- Ties a robot's plastic skirt to its steel floor plate, beside each drive wheel.
- Datum: floor plate's top, at the skirt's flat inner face; x along the wall, y inward.
- Floor plate: M5 threads at (±20, 20).
- Skirt: upright flat, 58 mm wide, from 35 mm rearward of x = 0 to 23 mm forward, where it ends at a seam; the front skirt beyond the seam stays clear of the flat's plane for 12 mm more. The flat has three 4.5 mm screw holes. Two are at x = ±10, 101 mm up; the third is 31 mm up, at x = −10 on one side of the robot and +10 on the other.
- The skirt's screws go in from outside, where no hand reaches behind.
- Room: the wheel's opening begins 28.5 mm inward; another plate lies 119 mm up.
- Load: a chair pushed against the skirt, 100 N inward at the upper screws.
- Wet mopping nearby.
- 1,600 a year.

A plain angle does the job: one leg on the floor plate, one against the skirt. Since nobody can hold a nut behind the skirt, the upright leg is tapped M4, and 4 mm of S235 gives a full diameter of thread. The same thickness settles the bending. With 100 N at 101 mm, the 66 mm wide leg sees about 57 MPa at its bend and the foot 69 MPa across its two holes; the upper screws give way by less than a millimetre.

The two sides of the robot differ only in the place of the lower screw. I tap four holes, at x = ±10 and 31 and 101 mm up, and one bracket then fits both sides with one hole left empty. That saves a second part number for the price of one thread.

The foot is 28 mm long, just short of the wheel's opening, and its 5.5 mm holes clear the bend. The upright stops at 111 mm, under the plate above. It is laser cut, bent once and zinc plated.

The part in CadQuery (millimetres):

```python
"""Seam bracket."""

import cadquery as cq

CLEAR = {2: 2.4, 3: 3.4, 4: 4.5, 5: 5.5, 6: 6.6}
PLATE_T = 5  # bottom and deck plates
STOUT_T = 4  # middle plate and heavy brackets
BOTTOM_Z = 36  # underside of the bottom plate
BOTTOM_TOP = BOTTOM_Z + PLATE_T
SEAM_SCREWS = [(-10, 72), (-10, 142), (10, 142)]  # rearward from the seat's middle, and height
SEAM_BRACKET_W, SEAM_BRACKET_TOP, SEAM_BRACKET_FOOT = 66, 152, 28
SEAM_FOOT_SCREWS = [(-20, 20), (20, 20)]
SIDES = (1, -1)


def angle(foot, height, thickness, width):
    """An angle of bent sheet: heel along the x axis, foot along +y."""
    return (
        cq.Workplane("YZ")
        .moveTo(foot, 0)
        .lineTo(2 * thickness, 0)
        .tangentArcPoint((0, 2 * thickness), relative=False)
        .lineTo(0, height)
        .lineTo(thickness, height)
        .lineTo(thickness, 2 * thickness)
        .tangentArcPoint((2 * thickness, thickness), relative=False)
        .lineTo(foot, thickness)
        .close()
        .extrude(width / 2, both=True)
    )


SEAM_BRACKET_THREADS = sorted({(side * u, z - BOTTOM_TOP) for u, z in SEAM_SCREWS for side in SIDES})

foot_holes = cq.Workplane("XY").pushPoints(SEAM_FOOT_SCREWS).circle(CLEAR[5] / 2).extrude(STOUT_T)
threads = cq.Workplane("XZ").pushPoints(SEAM_BRACKET_THREADS).circle(4 / 2).extrude(-STOUT_T)

bracket = (
    angle(SEAM_BRACKET_FOOT, SEAM_BRACKET_TOP - BOTTOM_TOP, STOUT_T, SEAM_BRACKET_W)
    .cut(foot_holes)
    .cut(threads)
)

result = bracket
```
